- Holds a machine's operating terminal, which must lift out upward without tools.
- Datum: the middle of the terminal's front face.
- Terminal: 100 mm wide, 196 mm high, 34 mm thick, edges rounded by 2 mm. Keys and display fill its middle 85 mm and must stay free.
- Behind: a flat metal bracket, 38 mm behind the datum, with M4 threads on the centre line 30 and 75 mm below it. The bracket bends forward at the left, with a 4 mm inside radius, and its side wall stands 54 mm from the centre.
- Load: a hand pulling the terminal's top forward with 50 N.
- Indoors, with traces of ink. 100 a year.

The terminal drops into a pocket that is open at the top and holds its lower half. There's 0.4 mm of play at each side and 0.5 mm in front, enough to lift it out without rattling much.

Two lips, 5 mm wide, retain it in front and leave 90 mm open for keys and display. A 50 N pull at the top doubles to about 100 N where the lips end, 50 N on each. At 2.5 mm thick they see roughly 12 MPa, which PA12 carries.

The lips are undercuts. Printing from nylon powder makes them in one piece with no mould to pay off over 100 a year.

The side walls are 3 mm and the back 4 mm, enough to sink two M4 heads behind the terminal. The rear edges are rounded by 4 mm to lie in the bracket's bend.

The part in build123d (millimetres):

```python
"""Cradle, about the middle of the terminal's front face.

x runs to the right, y up along the terminal, z forward; so DOWN points to the rear here, and BACK points up.
"""

from build123d import *

RIGHT = (1, 0, 0)
BACK = (0, 1, 0)
DOWN = (0, 0, -1)
ON_END = (Align.CENTER, Align.CENTER, Align.MIN)
CUT = Mode.SUBTRACT


def pair(half, centre=0):
    return (centre - half, centre + half)


def grid(xs, ys, zs):
    """Every point of the given coordinates; each is a number or several."""
    xs, ys, zs = ([v] if isinstance(v, (int, float)) else v for v in (xs, ys, zs))
    return [(x, y, z) for x in xs for y in ys for z in zs]


def shifted(points, way, distance):
    return [tuple(p + w * distance for p, w in zip(point, way)) for point in points]


CLEARANCE = {3: 3.4, 4: 4.5, 5: 5.5, 6: 6.6, 8: 9}
SUNK_HEAD = 2.24  # ISO 10642: head over thread
DRILL_POINT = 0.3  # height of a 118 degree point over its diameter
TERMINAL_W = 100
TERMINAL_H = 196
TERMINAL_D = 34
CRADLE_WALL, CRADLE_BACK, BRACKET_T = 3, 4, 4
CRADLE_SCREWS = grid(0, (-30, -75), -TERMINAL_D)


def facing(point, out, across=None):
    """The place at a point, with its z axis pointing out."""
    across = across or (BACK if abs(out[0]) > 0.9 else RIGHT)
    return Plane(origin=point, x_dir=across, z_dir=out).location


def block(xs, ys, zs, mode=Mode.ADD):
    with Locations((min(xs), min(ys), min(zs))):
        Box(abs(xs[1] - xs[0]), abs(ys[1] - ys[0]), abs(zs[1] - zs[0]), align=Align.MIN, mode=mode)


def rods(points, way, d, length, mode=Mode.ADD):
    with Locations(*[facing(point, way) for point in points]):
        Cylinder(d / 2, length, align=ON_END, mode=mode)


def cones(points, way, d, d_end, length):
    with Locations(*[facing(point, way) for point in points]):
        Cone(d / 2, d_end / 2, length, align=ON_END, mode=CUT)


def drill(points, way, d, depth, blind=False):
    rods(points, way, d, depth, CUT)
    if blind:
        cones(shifted(points, way, depth), way, d, 0, d * DRILL_POINT)


def countersink(points, way, thread, depth):
    drill(points, way, CLEARANCE[thread], depth)
    cones(points, way, SUNK_HEAD * thread, thread, (SUNK_HEAD - 1) * thread / 2)


inner, bottom = TERMINAL_W / 2 + 0.4, -TERMINAL_H / 2
with BuildPart() as cradle:
    block(pair(inner + CRADLE_WALL), (bottom - CRADLE_WALL, 0), (-TERMINAL_D - CRADLE_BACK, CRADLE_WALL))
    fillet(cradle.edges().filter_by(Axis.Y).group_by(Axis.Z)[-1], 2)
    fillet(cradle.edges().filter_by(Axis.Y).group_by(Axis.Z)[0], BRACKET_T)  # lies in the bracket's bend
    block(pair(inner), (bottom, 0), (-TERMINAL_D, 0.5), CUT)
    block(pair(inner - 5), (bottom - CRADLE_WALL, 0), (0, CRADLE_WALL), CUT)
    countersink(CRADLE_SCREWS, DOWN, 4, CRADLE_BACK)

result = cradle.part
```
